A sewer robot's camera sticks out ahead of its carrier and gets knocked against pipe walls and roots. This part shields it from above.

Datum: the flat top of the carrier's leg, at its rear edge, on the camera's centre line.

- Leg top: 32 mm long forward, 44 mm wide. A wall 13 mm high closes its rear edge.
- The leg has an M3 thread 27 mm forward on the centre line, and two 4.5 mm holes 6.5 mm forward, ±12 mm across. M4 screws come up through these and stand 7 mm above the leg.
- The camera's body runs forward from the leg, dipping 13°. Its top is at least 5 mm below the datum plane.
- Its window lies 116 mm forward and must stay uncovered.
- Knock: 200 N down on the front edge.
- Sewage and grit; 40 a year.

The hood is a thick cantilever: 97 mm long, 44 mm wide and 13 mm high. It covers most of the camera's body and ends about 20 mm behind the window, out of its view. Its height matches the wall behind it and its width the leg below, so that roots slide past. Were it 3 mm narrower on the right, looking forward, it would leave that much of the wall's face bare for them to catch on. Its rear edge is square, because a chamfer there would leave a 1.5 mm notch before the wall. The top is flat from end to end, as even a 0.6 mm step that faces forward could catch a root.

A 200 N knock acts 65 mm ahead of the leg's front edge: 13 N m. Over a 44 x 13 mm section that is about 10.5 MPa, so anodised 6061-T6 is ample. The heel is then levered up, and the two M4 screws 25.5 mm behind that edge hold it with 510 N together. Their threads are blind, 8.2 mm deep from below, and leave the top closed.

The M3 screw near the front of the leg has its head sunk 6.5 mm. A second one ahead of the leg would lie over the camera, with no thread beneath it, and its hole would only let grit through the shield. Front corners are rounded to 6 mm and the top's front and side edges chamfered 1.5 mm, to slide off obstacles. The plate is milled from flat bar.

The model, in build123d:

```python
"""Camera hood. The brief's datum lies at (-13, -53, 31); forward is -x and up is +z."""

from build123d import *

PITCH = {2: 0.4, 3: 0.5, 4: 0.7, 5: 0.8, 6: 1, 8: 1.25}  # ISO 261 coarse
CLEAR = {2: 2.4, 3: 3.4, 4: 4.5, 5: 5.5, 6: 6.6, 8: 9}  # ISO 273 medium
SINK = {2: 4.3, 3: 6.5, 4: 8, 5: 9.5, 6: 11}  # counterbores for ISO 4762
CAMERA_Y = -53
CAMERA_NEAR = -75
CAMERA_FAR = -31
LEG_X = (-45, -13)
HOOD_Z = (31, 44)
HOOD_FRONT = -110
HOOD_SCREW = -40
HOOD_BOLTS = [(-19.5, CAMERA_Y + y) for y in (-12, 12)]
X = (1, 0, 0)
Y = (0, 1, 0)
Z = (0, 0, 1)
NZ = (0, 0, -1)
CUT = Mode.SUBTRACT


def at(point, up=Z, x=None):
    """A place whose z points along up."""
    return Location(Plane(point, x_dir=x or (Y if abs(Vector(up).normalized().X) > 0.9 else X if Vector(up).X == 0 else Vector(up).cross(Vector(Z))), z_dir=up))


def hole_solid(points):
    return Solid.revolve(Face(Wire.make_polygon([(r, 0, -depth) for depth, r in points])), 360, Axis.Z)


def tapped(d, depth):
    """A blind thread, with the tap drill's hole 1.5 pitches deeper."""
    core, drilled = d - PITCH[d], depth + 1.5 * PITCH[d] + 0.2
    return hole_solid([(0, 0), (0, d / 2), (depth, d / 2), (depth, core / 2), (drilled, core / 2), (drilled + 0.3 * core, 0)])


def counterbored(d, above, below):
    """A clearance hole under a seat at z = 0, with room above for an ISO 4762 head."""
    return hole_solid([(-above, 0), (-above, SINK[d] / 2), (0, SINK[d] / 2), (0, CLEAR[d] / 2), (below, CLEAR[d] / 2), (below, 0)])


with BuildPart() as part:
    with BuildSketch(Plane.XY.offset(HOOD_Z[0])) as outline:
        Polygon((HOOD_FRONT, CAMERA_NEAR), (LEG_X[1], CAMERA_NEAR), (LEG_X[1], CAMERA_FAR), (HOOD_FRONT, CAMERA_FAR), align=None)
        fillet(outline.vertices().group_by(Axis.X)[0], 6)
    extrude(amount=HOOD_Z[1] - HOOD_Z[0])
    chamfer(part.faces().sort_by(Axis.Z)[-1].edges().sort_by(Axis.X)[:-1], 1.5)  # the rear edge stays square against the wall
    with Locations((HOOD_SCREW, CAMERA_Y, HOOD_Z[1] - 6.5)):
        add(counterbored(3, 6.5, HOOD_Z[1] - HOOD_Z[0] - 6.5), mode=CUT)
    with Locations(*[at((x, y, HOOD_Z[0]), NZ) for x, y in HOOD_BOLTS]):
        add(tapped(4, 8.2), mode=CUT)

result = part.part
```
